Each robot has four lamps, so 240 of these a year. The part holds an LED and its lens on the hull's end wall, keeps splashes out and leads the LED's 1 W of heat away.

Datum: the wall's outer face, outward positive. The wall is 2 mm sheet with a 12.9 mm hole. Behind it an aluminium bar from -2 to -7 has an M10 x 1 thread; in the hole stands the bar's locating ring, 10.4 mm inside, up to -0.5. The seal is a 14 x 1 O-ring on the wall, to be squeezed to 0.75. The LED module is 14.8 across and 1 thick; its two 1 mm leads come from inside the hull and rise through notches in its edge to the lit face. The lens is 16 across with a 1.5 mm edge. Outside, keep within 30 mm diameter and 8 mm height, with no tool flats. Inside there is 8 mm behind the bar.

One piece of 6061 gives the heat a direct way out: from the LED's seat down a threaded stem into the bar. I turn it and paint the outside.

A 14.4 mm collar stops on the wall, outside the 12.9 mm hole. The flange outside it stands 0.75 mm off, so the O-ring's squeeze doesn't depend on how hard the lamp is tightened. The thread ends in a 2 mm relief, so it can't bind before the collar lands.

With no flats allowed outside, it is tightened from within. The stem runs 4.5 mm past the bar and ends in a 7 mm hexagon for a spanner.

The head is 24 mm across and 6.5 mm high, its outer edge rounded R2.3. The LED lies in a 15 mm seat and the lens on a 16.2 mm step above it; the 0.2 mm is for adhesive. A 5 mm bore brings the leads up, and opens in a 90 degree cone under the LED so that they can fan out to its notches. Bore and cone can be potted.

CAD program (CadQuery, mm):

```python
"""Lamp bezel. A spanner on its tail draws the collar onto the shell with 2 N m. The M10 x 1 stem takes the LED's heat to the cross member."""

import math

import cadquery as cq

LEAD_IN = 0.3
LAMP_D, LAMP_H, LAMP_R, LAMP_THREAD, LAMP_STEM, LAMP_BORE = 24, 6.5, 2.3, 10, 11.5, 5
LAMP_RING_D, LAMP_RING_H = 19, 0.8  # the raised ring round the lens
LAMP_SEAM_Z, LAMP_SEAM_W, LAMP_SEAM_DEPTH = 2.2, 0.5, 0.3
LAMP_TAIL, LAMP_HEX = 3.5, 7  # behind the cross member the stem ends in a hexagon for a 7 mm spanner
LED_D = 14.8
LED_SEAT = 2.5
LEAD_CONE = 11.5
LENS_D = 16
LENS_SEAT = 5
THREAD_LEAD = 0.7
GLUE_PLAY = 0.2
NECK_L, RELIEF_W = 0.5, 2  # each stem's thread ends in a relief, and could run on 1 mm after its collar has landed
FINE_CORD_ROOM = 0.75
LAMP_COLLAR = 14.4  # each bezel stops on a collar, with a face seal round it under the flange


def half_section(*points):
    """The (radius, z) outline of a turned piece."""
    return cq.Workplane("XZ").polyline(points).close()


def sleeve(outside, bore, length):
    return cq.Workplane("XY").circle(outside / 2).circle(bore / 2).extrude(length)


def stem_outline(thread, length, tail, collar):
    """A bezel's (radius, z) from the end of its stem: a plain tail, the thread, its relief, a neck, and the collar that bears on the shell at z = 0."""
    crest, root, start, end = thread / 2, thread / 2 - THREAD_LEAD, tail - length, -NECK_L - RELIEF_W
    return [(root, -length), (root, start), (crest, start + THREAD_LEAD), (crest, end), (root, end), (root, -NECK_L), (crest, -NECK_L), (crest, 0),
            (collar / 2, 0), (collar / 2, FINE_CORD_ROOM)]


ring, shoulder, seam = LAMP_RING_D / 2, LAMP_H - LAMP_RING_H, sleeve(LAMP_D, LAMP_D - 2 * LAMP_SEAM_DEPTH, LAMP_SEAM_W)
hexagon = (
    cq.Workplane("XY", origin=(0, 0, -LAMP_STEM))
    .circle(LAMP_THREAD / 2)
    .polygon(6, LAMP_HEX / math.cos(math.pi / 6))
    .extrude(LAMP_TAIL)
)
top = cq.Workplane("XY", origin=(0, 0, LAMP_H))
led_seat = cq.Workplane("XY", origin=(0, 0, LED_SEAT))

bezel = (
    half_section(
        (0, -LAMP_STEM), *stem_outline(LAMP_THREAD, LAMP_STEM, LAMP_TAIL, LAMP_COLLAR), (LAMP_D / 2, FINE_CORD_ROOM), (LAMP_D / 2, shoulder),
        (ring, shoulder), (ring, LAMP_H - LEAD_IN), (ring - LEAD_IN, LAMP_H), (0, LAMP_H))
    .revolve(360, (0, 0, 0), (0, 1, 0))
    .edges(cq.selectors.RadiusNthSelector(-1)).edges(">Z").fillet(LAMP_R)
    .cut(seam.translate((0, 0, LAMP_SEAM_Z)))
    .cut(hexagon)
    .copyWorkplane(top).hole(LED_D + GLUE_PLAY, LAMP_H - LED_SEAT)
    .copyWorkplane(top).hole(LENS_D + GLUE_PLAY, LAMP_H - LENS_SEAT)
    .copyWorkplane(led_seat).cskHole(LAMP_BORE, LEAD_CONE, 90, LED_SEAT + LAMP_STEM)
)

result = bezel
```
